- Stiff base of a weight bench's seat cushion; foam lies on top of it.
- Datum: middle of the seat.
- Finished seat: 364 mm long and 288 mm wide with bowed sides and round corners, including a 1 mm vinyl cover all round.
- The cover wraps under the edge by 20 mm and is held there by 8 mm staples. Its hem must not lift the seat off its supports.
- Supports: two steel strips, each 150 mm across, 50 mm long and 4 mm thick, centred 80 mm ahead of the datum and 130 mm behind it.
- Each strip has two 6.6 mm holes, 58 mm to each side, for M6 screws from below that reach 12 mm above the strip. The seat must come off again.
- Load: 2,720 N.
- 30,000 a year.

Plywood takes staples along its whole edge, and a CNC router cuts the bowed outline without a special tool. I choose 12 mm: the staples don't come through and the screws end level with its top.

As a point load midway between the strips, the user gives 2,720 × 210 / 4 ≈ 143 N·m. Across the full width that is about 21 MPa, which sound plywood carries.

The outline is drawn in 1 mm all round for the cover. Underneath I rout a rebate 1 mm deep and 20 mm wide along the edge. The hem lies flush in it, so the board itself rests on the steel strips.

Four 7.5 mm through holes take M6 T-nuts, driven in from above before the foam is glued on. Screws can then be undone many times without wearing the wood.

CAD program (OpenSCAD, mm):

```openscad
// Seat board.

$fn = 96;
ARC_FN = 1440;  // for the outline's large radii
EPS = 0.01;

SEAT_SCREW_X = 58;
SEAT_SCREW_YS = [-80, 130];
SEAT = [364, 288, 920, 390, 1200, 38];  // length, width, side, front, rear, height
CUSHION_CORNER = 40;
BOARD_T = 12;
COVER_T = 1;
WRAP = 20;
T_NUT_D = 7.5;
SIDES = [1, -1];  // the user's left, then right
SEAT_SCREWS = [for (y = SEAT_SCREW_YS, s = SIDES) [s * SEAT_SCREW_X, y]];

// A cushion's barrel-shaped outline, drawn in by inset.
module plan(cushion, inset) {
    length = cushion[0];
    width = cushion[1];
    side = cushion[2];
    front = cushion[3];
    rear = cushion[4];
    corner = max(CUSHION_CORNER - inset, 2);

    offset(r = corner)
        intersection_for(edge = [
            [0, width, side],
            [90, length, front],
            [180, width, side],
            [270, length, rear]
        ]) {
            angle = edge[0];
            across = edge[1];
            radius = edge[2];
            rotate(angle)
                translate([radius - across / 2, 0])
                    circle(r = radius - inset - corner, $fn = ARC_FN);
        }
}

module board() {
    translate([0, 0, COVER_T])
        linear_extrude(BOARD_T - COVER_T)
            plan(SEAT, COVER_T);
}

// leaves a rebate in which the cover's edge lies flush
module foot() {
    linear_extrude(COVER_T + EPS)
        plan(SEAT, WRAP + COVER_T);
}

difference() {
    union() {
        board();
        foot();
    }
    for (p = SEAT_SCREWS)
        translate([p[0], p[1], -EPS])
            cylinder(d = T_NUT_D, h = BOARD_T + 2 * EPS);
}
```
